Job: join a robot's forearm tube to the ring that holds its elbow drive. Distances are from the elbow axis, along the forearm.

- Elbow ring: flat face at 45 mm, 38 mm wide along the elbow axis. In it are a 16 mm pilot hole, 2.5 mm deep, and two M5 screws, 21.5 mm to either side across the axis, that stand 10 mm proud.
- Tube: 42 mm outside, its end at 57 mm. It has two M3 threads, 7.5 mm from that end, on the sides that face along the elbow axis.
- Ball-shaped caps, 53 mm in radius, turn past on both sides of the ring. They start 20 mm from its middle plane.
- Load: 40 N m at the elbow from a force at the hand, 166 mm away. That is 26 N m at the tube's end.
- No cable passes.
- Quantity: 20 a year.

A socket for a round tube and a pilot on the same axis make this a turned part, in 6061 like most stock tube, so the bond joins like metals.

The body is 54 mm across and 27 mm long. Its first 12 mm is solid and takes the M5 threads, 11.2 mm deep for 10 mm of screw. Their 4.2 mm drill goes 13.6 mm deep, so it breaks 1.6 mm into the corner of the socket. The M5 screws therefore go in before the tube is glued, or glue could fill their threads. At 40 N m one screw pulls about 40 / 0.0485 = 825 N, counted from the far edge. A 15.96 mm pilot, 2 mm high, centres the collar on the ring.

The socket is 42.05 mm and 15 mm deep, with a wall of 6 mm. The glue line carries the bending, and two countersunk M3 holes on opposite sides hold the tube while the glue sets and secure it afterwards.

Near the elbow the full round would foul the turning caps. So the first 6 mm is milled to 37 mm wide, which leaves 1.5 mm beside each cap. The full diameter starts at 51 mm, where the caps no longer reach.

The part in FreeCAD (millimetres):

```python
"""Forearm collar."""

import FreeCAD as App
import Part
from FreeCAD import Vector

METRIC = {
    3: {"pitch": 0.5, "clear": 3.4},
    5: {"pitch": 0.8, "clear": 5.5},
}
SUNK = 2.24  # ISO 10642 head, in diameters
LEAD = 0.5  # lead-in chamfer of seats and spigots
SLIP = 0.04  # taken off a spigot that is pushed in by hand
BOND = 0.05
SPIGOT = 2  # depth of pilots between links
BAND_HALF = 19
BAND_FLAT = 45
BAND_SCREWS = 21.5
TUBE_D = 42
TUBE_SCREW = 7.5
WRIST_D, WRIST_SPAN, WRIST_WEB = 54, (51, 72), 57
Y = Vector(0, 1, 0)
Z = Vector(0, 0, 1)


def drill(shape, way, spots, d, depth, lead=0):
    for spot in spots:
        shape = shape.cut(Part.makeCylinder(d / 2, depth, spot, way * -1))
        if lead:
            shape = shape.cut(Part.makeCone(d / 2 + lead, d / 2, lead, spot, way * -1))
    return shape


def tap(shape, way, spots, m, depth):
    """A thread at its major diameter, drilled three pitches deeper."""
    shape = drill(shape, way, spots, m, depth)
    pitch = METRIC[m]["pitch"]
    return drill(shape, way, spots, m - pitch, depth + 3 * pitch)


BAND_PILOT = 16


def tube_screws(shape, way, across, level, d):
    """Two countersunk screws into the tube, from opposite sides."""
    clear = METRIC[3]["clear"]
    for side in (-1, 1):
        spot = Y * level + way * (side * across)
        shape = drill(shape, way * side, [spot], clear, across - d / 2 + 0.2, lead=(SUNK * 3 - clear) / 2 + 0.2)
    return shape


r, (top, bottom), pilot = WRIST_D / 2, WRIST_SPAN, (BAND_PILOT - SLIP) / 2
bore = (TUBE_D + BOND) / 2

profile = Part.makePolygon([
    Vector(0, SPIGOT - BAND_FLAT, 0),
    Vector(pilot - LEAD, SPIGOT - BAND_FLAT, 0),
    Vector(pilot, SPIGOT - BAND_FLAT - LEAD, 0),
    Vector(pilot, -BAND_FLAT, 0),
    Vector(r, -BAND_FLAT, 0),
    Vector(r, -bottom + 1, 0),
    Vector(r - 1, -bottom, 0),
    Vector(bore + LEAD, -bottom, 0),
    Vector(bore, -bottom + LEAD, 0),
    Vector(bore, -WRIST_WEB, 0),
    Vector(0, -WRIST_WEB, 0),
    Vector(0, SPIGOT - BAND_FLAT, 0),
])
collar = Part.Face(profile).revolve(Vector(0, 0, 0), Y, 360)

for s in (-1, 1):
    middle = s * (BAND_HALF + 19.5)
    collar = collar.cut(Part.makeBox(2 * WRIST_D, BAND_FLAT, 40, Vector(-WRIST_D, -top, middle - 20)))

collar = tap(collar, Y, [Vector(s * BAND_SCREWS, -BAND_FLAT, 0) for s in (-1, 1)], 5, 11.2)
collar = tube_screws(collar, Z, r, -WRIST_WEB - TUBE_SCREW, TUBE_D)

result = collar
Part.show(result)
```
